- The part joins a valve's front port to its right or its left port by turning 90° about the upright axis.
- Datum: its centre, where the port axes meet in one level plane.
- Four PTFE seats, at front, back, left and right, fit a 70 mm sphere and touch it from 19 to 24 mm off their axes. Nothing else supports it.
- The ports' bore is 38 mm.
- A stem above turns it by a tongue 10 mm wide and 28 mm long, whose lower end is 27.5 mm above the centre. With front and right joined, the tongue lies front to back. The part is slid onto it from the front.
- Pressure, up to 63 bar, must be able to push it sideways onto the shut port's seat with 9.1 kN.
- Liquid must not stay locked in the room round it.
- Torque: up to 160 Nm on a jam.
- Water, air, oil, steam to 180 °C. 3,000 a year.

Two 38 mm bores at right angles make an L, so a quarter turn changes branches, and at either end the shut port faces whole sphere. The ball is investment cast in 316 with its passages, machined, then ground and polished, because the PTFE seats run dry on it.

- **Slot.** It is 10.8 mm wide for a 10 mm tongue. With front and right joined, the ball can move 0.4 mm either way across the tongue; a quarter turn later it slides along it. So at either end pressure can push it onto the shut seat. The slot runs right through, so the ball can slide on from the front.
- **Slot floor.** At 27 mm it clears the seats, which reach 24 mm, and leaves 8 mm of metal above the bores.
- **Lips.** The bores' mouths are rounded to R1, since they sweep across the seats on every stroke.
- **Relief.** A 4 mm hole from the slot's floor into the bores lets out liquid that would otherwise be locked round the ball.

CAD program (build123d, mm):

```python
"""Ball."""

from math import sqrt
from build123d import *

BORE = 38
BALL_R = 35
LIP_R = 1
RELIEF_D = 4
SLOT = 10.8
SLOT_FLOOR = 27
PORTS = [Plane.XZ, Plane.YZ, Plane((0, 0, 0), (0, -1, 0), (-1, 0, 0))]  # middle, right, left


def turned(profile, plane=Plane.XY, mode=Mode.ADD):
    """Revolves (r, z) points about the plane's z. A third number is the radius of the arc to that point, + clockwise."""
    with BuildSketch(Plane.XZ) as section:
        with BuildLine():
            for a, b in zip(profile, [*profile[1:], profile[0][:2]]):
                RadiusArc(a[:2], b[:2], b[2]) if len(b) > 2 else Line(a[:2], b)
        make_face()
    add(plane.location * Solid.revolve(section.sketch.face(), 360, Axis.Z), mode=mode)


def rod(d, start, end):
    return [(0, start), (d / 2, start), (d / 2, end), (0, end)]


def shaft(profile, plane=Plane.XY, mode=Mode.ADD):
    turned([(0, profile[0][1]), *profile, (0, profile[-1][1])], plane, mode)


def on_ball(r):
    return r, sqrt(BALL_R ** 2 - r ** 2)


PORT_FLOOR, LIP_Z = 2 - BORE / 2, sqrt((BALL_R - LIP_R) ** 2 - (BORE / 2 + LIP_R) ** 2)
LIP_END = on_ball((BORE / 2 + LIP_R) * BALL_R / (BALL_R - LIP_R))

with BuildPart() as part:
    Sphere(BALL_R)
    for port in PORTS[:2]:  # their lips are rounded, to spare the seats
        shaft([(BORE / 2, PORT_FLOOR), (BORE / 2, LIP_Z), (*LIP_END, LIP_R), (LIP_END[0] + 5, BALL_R)], port, Mode.SUBTRACT)
    with Locations((0, 0, SLOT_FLOOR + 5)):
        Box(SLOT, 2 * BALL_R, 10, mode=Mode.SUBTRACT)
    turned(rod(RELIEF_D, 0, BALL_R), mode=Mode.SUBTRACT)  # relieves the body's cavity into the open ports

result = part.part
```
